The column of a guide robot is a cylinder of 103.5 mm radius. This part covers its front half. Heights count from the lower seam, depths from the axis.

The panel below ends at −0.4 and the cap above starts at 482; lips of both reach inside, at radius 100.1. The rear half starts 0.2 mm behind the axis and is rebated inside radius 102.1 for 3.1 mm.

A frame plate faces forward 23 mm in front of the axis. Tapping screws of 3.9 mm pass it at x = ±86, heights 66 and 366, and reach 13.5 mm beyond.

Two inserts go on the face, each with a gate mark on its lower edge. A window for cameras is 96 × 38 mm, with 13 mm corners, 1.5 mm thick, curved to be flush, at 429. An emblem of 42 mm, 1.8 mm thick and curved like the column, sits at 377.

Visitors lean on it with 40 N. We sell 1,000 robots a year.

A curved shell with bosses and seats, 1,000 times a year, is work for injection moulding in ABS. The half cylinder leaves the mould straight forward. Its 3 mm wall puts the inside at radius 100.5, 0.4 mm off the neighbours' lips.

No screw may show in front, so four bosses of 7.6 mm with 3.1 mm pilots stand on the frame plate and take the screws from behind. Two ribs at 141 and 301 stiffen the span between them. They are about 1.7 mm thick at the wall, which limits sink marks. A tongue of 1.3 mm reaches 3 mm behind the axis, into the rear half's rebate, and keeps the long seams in line.

The window lies in a 1.5 mm recess, on a ledge 2.5 mm wide round its opening. The emblem's recess is 1 mm deep, so the emblem stands 0.8 mm proud. Under both, the seam widens to 0.6 mm for the gate mark.

The model, in build123d:

```python
"""Front cover. Here z counts from the floor, so the lower seam lies at z = 509 (WAIST_Z); the front faces -y."""

from math import radians, tan
from build123d import *

WALL = 3
SEAM = 0.8
DRAFT = 1
WAIST_Z = 509
COLUMN_R = 103.5
SHOULDER_Z = 991
WINDOW_Z, WINDOW_W, WINDOW_H, WINDOW_R, WINDOW_T = 938, 96, 38, 13, 1.5
EMBLEM_Z = 886
EMBLEM_D = 42
EMBLEM_SEAT = 1
WINDOW_GATE_W, EMBLEM_GATE_W, GATE_ROOM = 8, 2.4, 0.6  # the seams under window and emblem have room for their gate marks
COVER_SCREWS = [(x, z) for x in (-86, 86) for z in (575, 875)]
COLUMN_RIBS, LAP = (650, 810), 3
BOSS_D = 7.6
PILOT_D = 3.1
UPRIGHT_D = 40
SPINE_T = 3
SPINE_FRONT = -UPRIGHT_D / 2 - SPINE_T
UP = (0, 0, 1)
FRONT = (0, -1, 0)
RIGHT = (1, 0, 0)
ON_BASE = (Align.CENTER, Align.CENTER, Align.MIN)
CUT, CLIP = Mode.SUBTRACT, Mode.INTERSECT
SIDES = (-1, 1)


def rise(length, angle):
    return length * tan(radians(angle))


def place(x, y, z, way=UP):
    """A place whose z points that way."""
    across = RIGHT if abs(way[0]) < 1e-9 else Vector(UP).cross(Vector(way))
    return Location(Plane((x, y, z), x_dir=across, z_dir=way))


def upright(points, y, way=FRONT):
    return [place(x, y, z, way) for x, z in points]


def wall_plane(y):
    """The upright plane at y, with x across and z up; it faces the front."""
    return Plane.XZ.offset(-y)


def outline(plane, points):
    """A closed sketch through the points; a third number rounds that corner."""
    with BuildSketch(plane) as sketch:
        Polygon(*[p[:2] for p in points], align=None)
        for p in points:
            if len(p) > 2:
                fillet(sketch.vertices().sort_by_distance((*p[:2], 0))[0], p[2])
    return sketch.sketch


def pins(places, d, length, draft=0, mode=Mode.ADD):
    """Round bosses or holes that start at the places and widen by the draft."""
    with Locations(*places):
        if draft:
            Cone(d / 2, d / 2 + rise(length, draft), length, align=ON_BASE, mode=mode)
        else:
            Cylinder(d / 2, length, align=ON_BASE, mode=mode)


def block(x, y, z, mode=Mode.ADD):
    """A box between two values on each axis."""
    with Locations((min(x), min(y), min(z))):
        Box(abs(x[1] - x[0]), abs(y[1] - y[0]), abs(z[1] - z[0]), align=Align.MIN, mode=mode)


def turned(profile):
    """The solid of a half section (r, z)."""
    with BuildPart() as part:
        revolve(outline(Plane.XZ, profile), Axis.Z)
    return part.part


def ring(d0, d1, z0, z1):
    return turned([(d0 / 2, z0), (d1 / 2, z0), (d1 / 2, z1), (d0 / 2, z1)])


def column_half(side):
    """Half of the column: -1 the front, which has the inner half of the lap, 1 the back."""
    z0, z1, lap_r = WAIST_Z + SEAM / 2, SHOULDER_Z - SEAM / 2, COLUMN_R - WALL / 2
    with BuildPart() as part:
        add(ring(2 * (COLUMN_R - WALL), 2 * COLUMN_R, z0, z1))
        for z in COLUMN_RIBS:
            revolve(outline(Plane.XZ, [(lap_r, z - 0.9), (lap_r, z + 0.9), (lap_r - 9, z + 0.55), (lap_r - 9, z - 0.55)]), Axis.Z)
        block((-110, 110), (side * SEAM / 4, -side * 110), (z0 - 1, z1 + 1), CUT)
        for s in SIDES:
            if side < 0:
                extrude(outline(Plane.XY.offset(z0), [(s * (lap_r - 1.45), -1), (s * (lap_r - 0.15), -1), (s * (lap_r - 0.25), LAP), (s * (lap_r - 1.35), LAP)]), z1 - z0, dir=UP)
            else:
                extrude(outline(Plane.XY.offset(z0), [(s * 90, -1), (s * (lap_r + 0.1), -1), (s * lap_r, LAP + 0.3), (s * 90, LAP + 0.3)]), z1 - z0, dir=UP, mode=CUT)
    return part.part


def on_column(sketch, r0, r1):
    """The front of the column between two radii, inside the sketch."""
    with BuildPart() as part:
        extrude(sketch, 120, dir=FRONT)
        add(ring(2 * r0, 2 * r1, WAIST_Z, SHOULDER_Z), mode=CLIP)
    return part.part


def window_shape(grow):
    with BuildSketch(wall_plane(0)) as sketch:
        with Locations((0, WINDOW_Z)):
            RectangleRounded(WINDOW_W + 2 * grow, WINDOW_H + 2 * grow, WINDOW_R + grow)
    return sketch.sketch


def emblem_shape(grow):
    with BuildSketch(wall_plane(0)) as sketch:
        with Locations((0, EMBLEM_Z)):
            Circle(EMBLEM_D / 2 + grow)
    return sketch.sketch


def recess(shape, gate_w):
    """The outline of the recess for the window or the emblem, relieved at the gate on its lower edge."""
    with BuildSketch(wall_plane(0)) as sketch:
        add(wall_plane(0).to_local_coords(shape(0.25)))
        with Locations((0, shape(0).bounding_box().min.Z + GATE_ROOM)):
            SlotOverall(gate_w + 3, 4 * GATE_ROOM)
    return sketch.sketch


with BuildPart() as part:
    add(column_half(-1))
    with BuildPart():
        pins(upright(COVER_SCREWS, SPINE_FRONT), BOSS_D, 45, DRAFT / 2)
        add(ring(0, 2 * COLUMN_R - WALL, WAIST_Z, SHOULDER_Z), mode=CLIP)
    with BuildPart(mode=CUT):
        pins(upright(COVER_SCREWS, SPINE_FRONT), PILOT_D, 45, -DRAFT / 4)
        add(ring(0, 2 * (COLUMN_R - WALL + 0.3), WAIST_Z, SHOULDER_Z), mode=CLIP)
    add(on_column(recess(window_shape, WINDOW_GATE_W), COLUMN_R - WINDOW_T, COLUMN_R + 1), mode=CUT)
    extrude(window_shape(-2.5), 120, dir=FRONT, mode=CUT)
    add(on_column(recess(emblem_shape, EMBLEM_GATE_W), COLUMN_R - EMBLEM_SEAT, COLUMN_R + 1), mode=CUT)

result = part.part
```
